At each end of a cart's hollow side girder, a plate closes the underside between the last wheel and the end plate. Take the end plate's inner face as datum. The girder's two webs stand 218 mm apart inside. An 8 mm cross plate is centred 720 mm from the datum and stands on this part. A wheel of 340 mm diameter turns about a centre 930 mm from the datum, with its axle at nearly the same height as this part. The wheel's bearing seat reaches 41 mm into the girder from one web. Its back slopes down at 45° toward the end plate, and crosses the level of this part's underside 742.5 mm from the datum. The overhanging end of the girder, 437 mm deep, bends under cargo by up to 4.1 kN·m. Washing water must not stay inside. 240 pieces are needed yearly.

This is a laser-cut S235 rectangle, 218 × 730 mm and 12 mm thick, which fills the width between the webs.

Its length is settled at the wheel end. At 730 mm it reaches 6 mm past the cross plate, enough for a fillet weld on the far side. The wheel comes to 930 − 170 = 760 mm, so 30 mm stays free. The bearing seat is nearer: it leaves 742.5 − 730 = 12.5 mm along the girder, which is 12.5/√2 = 8.8 mm square to its slope. That is clear, but the plate cannot grow by the wheel's 30 mm.

Strength does not set the thickness: 4.1 kN·m over about 431 mm of depth gives 9.5 kN, and on 218 × 12 mm that is under 4 MPa.

A 20 mm drain hole in the middle lets water out of a space that is otherwise closed below. There are no bends and no machined faces.

The model, in build123d:

```python
"""End flange. The origin is the middle of its underside; the end plate's inner face lies at Y = 365."""

from build123d import *

END_Y = 1830
WEB_T, OUTER_X, INNER_X = 8, 686, 460  # middles of the webs
GIRDER_W = OUTER_X - INNER_X - WEB_T
SOLE_T = 12
WHEEL_GAP = 200
WHEELBASE = 1800
IDLE_Y = WHEELBASE / 2
END_FLANGE_L = END_Y - IDLE_Y - WHEEL_GAP

with BuildPart() as flange:
    with BuildSketch():
        Rectangle(GIRDER_W, END_FLANGE_L)
        Circle(10, mode=Mode.SUBTRACT)  # drain
    extrude(amount=SOLE_T)

result = flange.part
```
